The hidden end of an actuator's rod needs a bearing ring that keeps it in line inside a hollow steel rotor. The ring is held on a knurled steel sleeve, 4.08 mm across and 2.3 mm long, against a 6 mm shoulder, and runs in the rotor's 6.5 mm reamed bore, which turns at up to 3,000 rpm while the rod slides at 200 mm/s. Side load is light, since an outside guide carries the payload; the rotor may run some 60 K above room temperature, there is little grease, and 5,000 rings are needed a year.

Rubbing speed is pi x 6.3 mm x 50 turns a second, about 1 m/s, with little grease and light load. Acetal runs on steel under those conditions without a separate bush. The ring is turned and reamed from rod in one chucking, so bore and outside are concentric.

The 4 mm bore presses onto the 4.08 mm knurl. The outside is 6.3 mm, 0.2 mm smaller than the rotor's bore. Pressing on can take up to 0.08 mm of that and 60 K of warming about 0.04 mm, so some 0.08 mm of running play remains at worst.

A length of 2 mm keeps the whole ring on the sleeve. Both outer edges have 0.3 mm chamfers, which lead it into the bore.

The part in CadQuery (millimetres):

```python
"""Tail guide."""

import cadquery as cq

LEAD_IN = 0.3
GUIDE_D, GUIDE_BORE, GUIDE_H = 6.3, 4, 2

guide = (
    cq.Workplane("XY")
    .circle(GUIDE_D / 2)
    .extrude(GUIDE_H)
    .edges("%CIRCLE")
    .chamfer(LEAD_IN)
    .faces(">Z")
    .workplane(origin=(0, 0, GUIDE_H))
    .hole(GUIDE_BORE)
)

result = guide
```
